- Carries the rotor of a small stepper motor and couples it to a ball screw in line with it.
- Datum: rear face of the screw's thrust bearings, rearward positive.
- Screw: a 3 mm journal stands out 1.6, followed by an M2.5 male thread as far as 6.3.
- Bearing inner rings, 3 x 5.2 mm, must be clamped against the screw's shoulder with about 500 N, well above the 113 N of thrust.
- Rotor: two steel cores with an axially magnetised ring between them, from 2.3 to 22.8, bore 4.025, bonded on. Nothing magnetic may bridge that magnet.
- Then a 1.5 mm spacer, and a bearing of 4 mm bore from 24.3 to 28.3.
- Air gap 0.07 mm; motor torque 0.02 N m.
- At assembly only the rear end can be reached to turn it.
- 800 are needed yearly.

Coupling and clamping can be one act: the shaft itself is the lock nut on the screw's tail. Tightened to 0.25 N m, it clamps with 0.25 / (0.2 × 0.0025) = 500 N, and that is twelve times the motor's torque.

The material is stainless 303. It is austenitic, so it does not short the rotor's magnet as plain steel would.

At the front, a 3 mm pilot bore, 1.9 deep, centres the shaft on the journal, since a thread alone would not hold a 0.07 mm air gap. The M2.5 thread follows, to 7.3 mm. A 5.5 mm collar, 2.3 long, presses on the inner ring and locates the first core.

The rest is 4.003 mm in diameter, a light press for the rear bearing, and ends at 28.6 mm. A 1.5 mm hexagon socket, broached 2.2 deep in the rear end, takes the key. The shaft is turned against the tailstock, bored and tapped at its collar, broached and ground.

The model, in CadQuery:

```python
"""Rotor shaft. z = 0 is the face that clamps the thrust pair's inner rings, and the shaft runs rearward from it, toward -z."""

import math

import cadquery as cq

EDGE = 0.2  # edge break
LEAD_IN = 0.3  # chamfer of bores and spigots
BARREL_L = 65.5
CAP_T = 5
FLANGE_T = 8
JOURNAL_D = 3  # h5: it slides into the thrust pair and the rotor shaft
LOCK_D = 2.5  # M2.5, on which the rotor shaft is the lock nut
LOCK_PITCH = 0.45
COVER_T = 5
BEARING_W = 4
THRUST_FLOOR = 0.8  # floor of the thrust bearings' seat, ahead of the stator
SPACER_L = 1.5
CORE_L = 10
CORE_GAP = 0.5
SHAFT_D = 4
SHAFT_OVER = 0.003  # k5 for the rear bearing
SHAFT_COLLAR = 5.5
SHAFT_COLLAR_L = 2.3
SHAFT_PILOT = 1.9  # depth of the bore that centres it on the screw's journal
SHAFT_TAP = 7.3
SHAFT_DRILL = 8.7
SHAFT_KEY = 1.5  # hexagon socket in its rear end
SHAFT_KEY_DEEP = 2.2
SHAFT_KEY_DRILL = 1.55
SHAFT_KEY_ROOM = 3.6  # drilled depth, with room for the broach's chips
Y_BARREL = CAP_T
Y_FLANGE = Y_BARREL + BARREL_L
Y_MOTOR = Y_FLANGE + FLANGE_T
Y_STACK = Y_MOTOR + COVER_T
Y_SHAFT = Y_STACK - THRUST_FLOOR
Y_ROTOR = Y_SHAFT + SHAFT_COLLAR_L + CORE_L + CORE_GAP / 2  # its middle
Y_REAR_BEARING = Y_ROTOR + CORE_GAP / 2 + CORE_L + SPACER_L
SHAFT_L = Y_REAR_BEARING + BEARING_W + LEAD_IN - Y_SHAFT


def half_section(points):
    """Sketch of a turned outline, from (diameter, z) points."""
    return cq.Workplane("XZ").polyline([(d / 2, z) for d, z in points]).close()


shaft, core, room = SHAFT_D + SHAFT_OVER, LOCK_D - LOCK_PITCH, SHAFT_KEY_ROOM - SHAFT_L
outline = [(0, -SHAFT_DRILL), (core, -SHAFT_DRILL), (core, -SHAFT_TAP), (LOCK_D, -SHAFT_TAP), (LOCK_D, -SHAFT_PILOT), (JOURNAL_D, -SHAFT_PILOT),
           (JOURNAL_D, -EDGE), (JOURNAL_D + 2 * EDGE, 0), (SHAFT_COLLAR - 2 * EDGE, 0), (SHAFT_COLLAR, -EDGE), (SHAFT_COLLAR, -SHAFT_COLLAR_L),
           (shaft, -SHAFT_COLLAR_L), (shaft, LEAD_IN - SHAFT_L), (shaft - 2 * LEAD_IN, -SHAFT_L),
           (SHAFT_KEY_DRILL + 2 * LEAD_IN, -SHAFT_L), (SHAFT_KEY_DRILL, LEAD_IN - SHAFT_L), (SHAFT_KEY_DRILL, room), (0, room)]
key = (
    cq.Workplane("XY", origin=(0, 0, -SHAFT_L))
    .polygon(6, SHAFT_KEY / math.cos(math.pi / 6))
    .extrude(SHAFT_KEY_DEEP)
)

result = half_section(outline).revolve(360, (0, 0, 0), (0, 1, 0)).cut(key)
```
